- Short shaft across a robot's wrist, with a bevel wheel on one end and a spur gear on the other.
- Datum: the bevel wheel's end of the shaft, mm.
- Bevel wheel: bore 11.988 for a press fit, 15.4 long, hub of 28 with its back at 18, with a 4 x 4 x 12 key. Shims of 15 bore fill from 18 to 22.
- Two ball bearings, 15 x 42 x 13, from 22 to 35 and from 69 to 82.
- Spur gear: bore 15, from 82 to 102, with a 5 x 5 x 12 key. It is a light press fit and must go on and be held without any force through the bearings' balls.
- Torque 44 Nm at peak, reversing; the spur gear's teeth push sideways with 1,730 N, 19.5 beyond the middle of the nearer bearing. The bevel wheel's teeth push sideways with 2,650 N, 25.3 beyond the middle of theirs, and toward the bearings with 660 N.
- Runs in oil.
- 1,600 a year.

Both gears are keyed and both bearings are standard, so the steps follow from them: 12 mm for the bevel wheel, 15 for the first bearing, 20 between the bearings as a shoulder for each, and 15 again for the second bearing and the spur gear. The seats are ground 0.012 over size for a light press. The bevel wheel's bore is as much under size, and it needs the 0.024: alone, its key would bear 7.3 kN on 8 x 1.5 mm of the hub, or 610 MPa. Less 0.004 for smoothing, the fit holds about 50 Nm at a friction of 0.12, so the key only backs it.

I turn it from quenched and tempered 42CrMo4. The weakest place is the 12 mm end, where the key seat leaves a 9.5 mm circle. Taken on that circle alone, 44 Nm give 260 MPa of shear, and the bevel teeth add 34 Nm of bending at the key seat's inner end, or 400 MPa. Together that is about 610 MPa against a yield of 750, which this steel carries without hardening.

The bending reverses with every turn, though, and at the step at 19 it reaches 250 MPa at peak, where a sharp corner endures only about 200. So the corners at 19, 35 and 69 each have a radius of 0.8, which raises the 200 to about 280, enough for short peaks. The one at 19 starts 0.2 behind the bevel wheel's hub and stays inside the shims' bore; the other two clear the bearings, whose own corners are rounded by 1.

An M5 thread, 14 deep, goes into the spur gear's end. A stud in it draws the gear on, so the force closes within the shaft and gear and spares the balls; a screw and washer then hold it. The shaft ends at 101.5, half a millimetre inside the gear, so that the washer clamps the gear.

The model, in FreeCAD:

```python
"""Cross shaft."""

import math
import FreeCAD as App
import Part
from FreeCAD import Vector

EDGE = 0.5  # chamfer on turned corners
PITCH = {5: 0.8}
SEAT = 0.012
KEY_DEPTH = {4: 2.5, 5: 3}  # DIN 6885: in the shaft
SMALL_KEY, BEVEL_KEY = (5, 5, 12), (4, 4, 12)
X, Z = Vector(1, 0, 0), Vector(0, 0, 1)


def spun(profile):
    """A body of revolution about Z from (radius, height)."""
    points = [Vector(r, 0, z) for r, z in profile]
    face = Part.Face(Part.makePolygon(points + points[:1]))
    return face.revolve(Vector(0, 0, 0), Z, 360)


def tap_drill(d):
    return round(d - PITCH[d] + 0.01, 1)


def tapped_hole(d, depth, top):
    """What a blind thread from top down takes away, with its drilled core."""
    r, core = d / 2, tap_drill(d) / 2
    deep = depth + 3 * PITCH[d]
    point = core * math.tan(math.radians(20))
    return spun([(0, top - deep - point), (core, top - deep), (core, top - depth), (r, top - depth), (r, top), (0, top)])


def length_of(steps):
    return sum(length for _, length in steps)


def contour(steps):
    """(radius, z) along the steps, with their free corners chamfered."""
    points, z = [], 0
    for k, (d, length) in enumerate(steps):
        ends = []
        for j in (k - 1, k + 1):
            drop = (d - steps[j][0]) / 2 if 0 <= j < len(steps) else 2 * EDGE
            ends.append(EDGE if drop >= 2 * EDGE else 0)
        if ends[0]:
            points.append((d / 2 - ends[0], z))
        points += [(d / 2, z + ends[0]), (d / 2, z + length - ends[1])]
        if ends[1]:
            points.append((d / 2 - ends[1], z + length))
        z += length
    return points


def keyseat(d, z, key):
    """The seat of a key on the +x side of a shaft."""
    width, _, length = key
    depth = KEY_DEPTH[width]
    x, r, half = d / 2 - depth, width / 2, (length - width) / 2
    a, b = Vector(x, -r, z - half), Vector(x, r, z - half)
    c, e = Vector(x, r, z + half), Vector(x, -r, z + half)
    slot = Part.Wire([
        Part.Arc(a, Vector(x, 0, z - half - r), b).toShape(),
        Part.LineSegment(b, c).toShape(),
        Part.Arc(c, Vector(x, 0, z + half + r), e).toShape(),
        Part.LineSegment(e, a).toShape(),
    ])
    return Part.Face(slot).extrude(X * (depth + 2))


CROSS_SHAFT = [(12 + SEAT, 19), (15 + SEAT, 16), (20, 34), (15 + SEAT, 32.5)]  # it ends short of its gear's face
CORNERS, CORNER_R = [(12 + SEAT, 19), (15 + SEAT, 35), (15 + SEAT, 69)], 0.8  # inside corners (diameter, z), rounded against fatigue; the bearings' own corners are 1
SHAFT_KEYS = [keyseat(12, 10, BEVEL_KEY), keyseat(15, 92, SMALL_KEY)]


def cross_shaft_cuts():
    """A stud in this thread draws the spur gear on, so that no force goes through the balls; a screw then holds it."""
    return tapped_hole(5, 14, length_of(CROSS_SHAFT))


part = spun([(0, 0)] + contour(CROSS_SHAFT) + [(0, length_of(CROSS_SHAFT))])
for key in SHAFT_KEYS:
    part = part.cut(key)

corners = [
    edge for edge in part.Edges
    if isinstance(edge.Curve, Part.Circle)
    and any(abs(edge.Curve.Radius - d / 2) + abs(edge.Curve.Center.z - z) < 0.001 for d, z in CORNERS)
]
part = part.makeFillet(CORNER_R, corners)
part = part.cut(cross_shaft_cuts())

result = part
Part.show(result)
```
